A robot arm stands on this hollow foot, which also houses its controller; heights are from the underside. Four M6 screws on a 96 mm circle, driven from above, hold it to a plate 108 mm long. At the top it takes a joint with a 73 mm body and an 80 mm collar whose lower edge is at 134.5 mm, fixed by ten radial M2.5 screws at 130.75 mm; the joint's motor, 63 mm across, hangs inside down to 90 mm, and its 45 mm circuit board with sockets to about 74 mm. A 74 mm round board goes in from below, on four M2.5 screws on a 68 mm circle. A connector panel of 27 x 96 x 3 mm faces forward, and M12 and M8 sockets sit beside it, 70 and 27 mm up. A black rubber band, 10 mm wide, lies in a groove round the base from 111 to 121 mm. The joints bring up to 120 N m of bending and 120 N m of twist. It must keep out splashes; 40 are made a year.

Nearly every seat is round and on one axis, so I turn the base from 6061-T6 bar. For 40 a year this saves a casting pattern, and the joint's seat runs true to the foot.

- **Outside.** The foot is 107 mm across and flares up to the joint's 80 mm. Four 12 mm scoops reach down to 9 mm, so that a straight key drives the M6 screws.
- **Inside.** From below, a 76 mm recess, 9 mm deep, takes the board. A 58 mm bore leaves room for leads, and 65 mm above it clears the motor.
- **Loads.** With the arm stretched out over one M6 screw, 120 N m of bending pulls about 120/0.096 = 1250 N on the opposite one. The twist puts 120/(10 × 0.0365) = 330 N on each radial screw. The bending loads the farthest one more, with up to 2 × 120/(10 × 0.0365) = 660 N along the axis, which makes √(330² + 660²) = 740 N in all. On the 3.4 mm² of an M2.5 that is 218 MPa of shear; stainless screws of grade A2-70 yield at about 260 MPa, so they hold, with little to spare.
- **Openings.** A flat is milled for the panel, with a window behind it for wiring. Each socket has a counterbored seat that its collar closes. The M12 socket's seat lies 39.6 mm from the axis: at 40 mm the round barrel would fall up to 0.2 mm short of the 14 mm collar at the sides, and water could get in.
- **Sealing.** A shallow groove round the radial screws takes a rubber band against splashes. The panel has no seal of its own, and metal on metal would let water through the 18 x 56 mm window onto the controller. So I bed it on neutral-curing silicone, spread over the whole flat round the window, which seals its two screws too. Whoever takes the panel off must cut this bed and lay a new one.

CAD program (build123d, mm):

```python
"""Arm base."""

import math
from functools import cache
from types import SimpleNamespace
from typing import NamedTuple
from build123d import *

class Sizes(SimpleNamespace):
    """Named sizes that belong together."""


FOOT_D, FOOT_BOLTS, FOOT_SEAT, SCOOP_D, FLARE_TOP = 107, 96, 9, 12, 85
STATUS_BAND = (111, 121)
PANEL_X = -37  # the flat on which the panel is bedded in silicone
PANEL_W = 27
PANEL_Z = (12, 108)
WINDOW_W = 18
WINDOW_Z = (22, 78)
INLET_ANGLE = 210
INLETS = {"Supply": (12, 39.6, 70, 20), "Arm signal": (8, 46, 27, 50)}  # each socket's thread, the radius and height of its seat, which backs the whole collar, and how far its plug is turned from plumb
CONTROLLER_D, CONTROLLER_Z, CONTROLLER_SCREWS = 74, 9, 34
BAND_W, ROW_IN = 6.5, 3.75  # the radial screws under a band stand 1.5 diameters from the link's end
REBATE = 0.8
MOTOR_BEARING = (20, 27, 4)
SEAL_SHOULDER = 1.5
REDUCER_BACK = -10
FLANGE_T = 3
BRAKE_T = 1.5
CLUTCH_WASHER, CLUTCH_SPRING = (23, 0.8), (18.4, 23, 0.3, 0.7)
BRAKE_NUT, NUT_PLAY = (23.6, 22, 1.5), 0.4  # across corners and flats, and its thickness; how far it can be turned either way
CODE_SEAT = (17, 2)
MAGNET, MAGNET_SHIM, MAGNET_GAP = (15, 2), (12, 0.5), 1.4  # the output encoder's magnet, the shim that it lies on, and its gap to the board
RING_SCREWS = {-1: range(-135, 136, 30), 1: range(15, 360, 30)}


def joint_size(name, d, collar, stator, rotor, ratio, rated, peak, motor, springs, bolt, grams):
    """One size of joint: its outside diameter, its motor, the count of its brake springs, its output's screws, and the levels that follow from them."""
    s = Sizes(name=name, r=d / 2, collar=collar, stator=stator, rotor=rotor, ratio=ratio, rated=rated, peak=peak, motor=motor, springs=springs, bolt=bolt, grams=grams)
    s.seat, s.spline, s.housing, s.stator_r = s.r - 3.5, s.r - 13, s.r - 8.5, s.r - 10
    s.row, s.lip = collar + ROW_IN, collar + BAND_W  # the ring of radial screws; where the rebate ends
    s.back, s.front = REDUCER_BACK, s.lip - 0.5  # the reducer's two faces
    s.face = s.front + FLANGE_T
    s.wall = s.back - 5  # inside of the motor housing's front wall
    s.seal = s.wall + MOTOR_BEARING[2] + SEAL_SHOULDER
    s.plate = s.wall - 2 - stator  # front of the rear housing
    s.cup = s.plate - 6
    s.clutch = s.cup + 0.4  # the shaft's shoulder that the brake's first washer lies on
    s.disc = s.clutch - CLUTCH_WASHER[1] - BRAKE_T
    s.nut = s.disc - CLUTCH_WASHER[1] - CLUTCH_SPRING[3] - (springs - 1) * CLUTCH_SPRING[2]  # its face on the springs
    s.nose, s.tail = s.front - 2.5, s.nut - BRAKE_NUT[2] - NUT_PLAY - CODE_SEAT[1]  # the motor shaft's ends
    s.board = s.tail - MAGNET_SHIM[1] - MAGNET[1] - MAGNET_GAP
    s.solenoid = s.cup - 7  # the step for its ears
    return s


LARGE = joint_size("Large", 80, 3.5, 24, 37, 100, 60, 120, 0.8, 4, 3, (330, 110, 225, 100))
BASE_JOINT_Z = 138
PITCH = {2: 0.4, 2.5: 0.45, 3: 0.5, 4: 0.7, 5: 0.8, 6: 1, 8: 1, 12: 1, 18: 0.5}  # M8, M12 and M18 are fine threads
CLEAR = {2: 2.4, 2.5: 2.9, 3: 3.4, 4: 4.5, 5: 5.5, 6: 6.6}
SUNK_HEAD = {2: 3.8, 2.5: 4.7, 3: 5.5}  # ISO 14581
SUNK = 0.15  # how far those heads lie under the surface
UP = (0, 0, 1)


def outline(points, plane=Plane.XY, rounded=True):
    """A closed outline; a third number rounds that corner, or chamfers it."""
    corners = []
    for a, p, b in zip([points[-1], *points], points, [*points[1:], points[0]]):
        here = Vector(*p[:2])
        u, v = (Vector(*a[:2]) - here).normalized(), (Vector(*b[:2]) - here).normalized()
        half = math.radians(u.get_angle(v)) / 2
        if len(p) == 2:
            corners.append([here])
        elif rounded:
            leg = p[2] / math.tan(half)
            corners.append([here + u * leg, here + (u + v).normalized() * (p[2] / math.sin(half) - p[2]), here + v * leg])
        else:
            corners.append([here + u * p[2], here + v * p[2]])
    edges = []
    for corner, after in zip(corners, [*corners[1:], corners[0]]):
        if len(corner) > 1:
            edges.append(Edge.make_three_point_arc(*corner) if rounded else Edge.make_line(*corner))
        if (after[0] - corner[-1]).length > 1e-6:
            edges.append(Edge.make_line(corner[-1], after[0]))
    with BuildSketch(plane) as sketch:
        add(Face(Wire(edges)))
    return sketch.sketch


def half_section(points):
    """The half section (r, z) of a round piece; a third number chamfers that corner."""
    return outline(points, Plane.XZ, rounded=False)


def discs(d, centres=((0, 0),), plane=Plane.XY):
    with BuildSketch(plane) as sketch:
        with Locations(*centres):
            Circle(d / 2)
    return sketch.sketch


def panel(length, width, r=0, centre=(0, 0), plane=Plane.XY):
    with BuildSketch(plane) as sketch:
        with Locations(centre):
            RectangleRounded(length, width, r) if r else Rectangle(length, width)
    return sketch.sketch


def level(z):
    return Plane.XY.offset(z)


def polar(r, angle):
    return r * math.cos(math.radians(angle)), r * math.sin(math.radians(angle))


def circle_of(r, count, first=0):
    return [polar(r, first + k * 360 / count) for k in range(count)]


class Bore(NamedTuple):
    """A drilled hole: its mouth, the way in, its diameter and depth; the depth of its thread; a countersink's diameter; a counterbore's diameter and depth."""
    at: tuple
    along: tuple
    d: float
    depth: float
    thread: float = 0
    sink: float = 0
    counter: tuple = ()
    reamed: bool = False

    @property
    def drill(self):
        return round(self.d - PITCH[self.d], 2) if self.thread else self.d

    @property
    def mouth(self):
        return Plane(origin=self.at, z_dir=-Vector(self.along)).location


def tapped(at, along, d, thread):
    return Bore(at, along, d, round(thread + 2.5 * PITCH[d], 1), thread)


def radial(r, z, angles):
    """Mouths and ways of holes that point at the axis."""
    return [((x * r, y * r, z), (-x, -y, 0)) for x, y in [polar(1, a) for a in angles]]


def moved(place, bores):
    return [b._replace(at=tuple(spot(place, b.at)), along=tuple(way(place, b.along))) for b in bores]


def spot(frame, point=(0, 0, 0)):
    return [round(v, 4) for v in (frame * Pos(*point)).position]


def way(frame, direction):
    return [round(v, 6) for v in (frame * Pos(*direction)).position - frame.position]


@cache
def drill_shape(d, drill, depth, thread, sink, counter):
    mouth = [(counter[0] / 2, 0), (counter[0] / 2, -counter[1]), (d / 2, -counter[1])] if counter else [(sink / 2, 0), (d / 2, (d - sink) / 2)] if sink else [(d / 2, 0)]
    step = [(d / 2, -thread), (drill / 2, -thread)] if thread else []
    with BuildPart() as tool:
        revolve(half_section([(0, 0), *mouth, *step, (drill / 2, -depth), (0, -depth - 0.3 * drill)]))
    return tool.part.solid()


def drilled(bores):
    """What these holes take out, for add(..., mode=Mode.SUBTRACT)."""
    return [b.mouth * drill_shape(b.d, b.drill, b.depth, b.thread, b.sink, b.counter) for b in bores]


FOOT_PLACES = circle_of(FOOT_BOLTS / 2, 4, 45)


def rebate_bores(s, end):
    """The countersunk holes under a band, in a link on the fixed (-1) or the output (1) side of a joint."""
    return [Bore(*h, 2.7, 3.2, sink=SUNK_HEAD[2.5] + 2 * SUNK) for h in radial(s.r - REBATE, end * s.row, RING_SCREWS[end])]


BASE_TOP, BASE_JOINT = BASE_JOINT_Z - LARGE.collar, Pos(0, 0, BASE_JOINT_Z) * Rot(0, 0, 270)
BASE_PANEL_SCREWS = [(0, z) for z in (PANEL_Z[0] + 5, PANEL_Z[1] - 14)]
CONTROLLER_HOLES = circle_of(CONTROLLER_SCREWS, 4, 22.5)
BASE_BORES = [*[Bore((x, y, 0), UP, CLEAR[6], FOOT_SEAT + 1) for x, y in FOOT_PLACES], *moved(BASE_JOINT, rebate_bores(LARGE, -1)), *[tapped((x, y, CONTROLLER_Z), UP, 2.5, 6) for x, y in CONTROLLER_HOLES],
              *[Bore((PANEL_X, y, z), (1, 0, 0), 2.5, 7.5, 6) for y, z in BASE_PANEL_SCREWS],
              *[Bore(*h, d, r - 22, 14, counter=(d + 3, 4)) for d, r, z, _ in INLETS.values() for h in radial(r + 4, z, [INLET_ANGLE])]]


@cache
def make_arm_base():
    """It holds the first joint above the controller. Four scoops reach the M6 screws in its foot."""
    s, foot = LARGE, FOOT_D / 2
    rebate, groove = BASE_JOINT_Z - s.lip, s.r - REBATE
    with BuildPart() as base:
        with BuildSketch(Plane.XZ):
            with BuildLine():
                Polyline((s.r, FLARE_TOP), (s.r, STATUS_BAND[0]), (groove, STATUS_BAND[0]), (groove, STATUS_BAND[1]), (s.r, STATUS_BAND[1]), (s.r, rebate), (groove, rebate), (groove, BASE_TOP),
                         (s.seat + 0.4, BASE_TOP), (s.seat, BASE_TOP - 0.4), (s.seat, BASE_TOP - 15), (s.housing + 1, BASE_TOP - 15), (s.housing + 1, 84), (29, 80), (29, CONTROLLER_Z),
                         (CONTROLLER_D / 2 + 1, CONTROLLER_Z), (CONTROLLER_D / 2 + 1, 0), (foot - 0.5, 0), (foot, 0.5), (foot, 7))
                TangentArc((s.r, FLARE_TOP), (foot, 7), tangent=(0, -1))
            make_face()
        revolve()
        extrude(discs(SCOOP_D, FOOT_PLACES, level(FOOT_SEAT)), FLARE_TOP, mode=Mode.SUBTRACT)
        extrude(panel(PANEL_W + 0.4, PANEL_Z[1] - PANEL_Z[0] + 0.4, 5.2, (0, sum(PANEL_Z) / 2), Plane.YZ.offset(PANEL_X)), -20, mode=Mode.SUBTRACT)
        extrude(panel(WINDOW_W, WINDOW_Z[1] - WINDOW_Z[0], 5.2, (0, sum(WINDOW_Z) / 2), Plane.YZ.offset(PANEL_X)), 12, mode=Mode.SUBTRACT)
        add(drilled(BASE_BORES), mode=Mode.SUBTRACT)
    return base.part


result = make_arm_base()
```
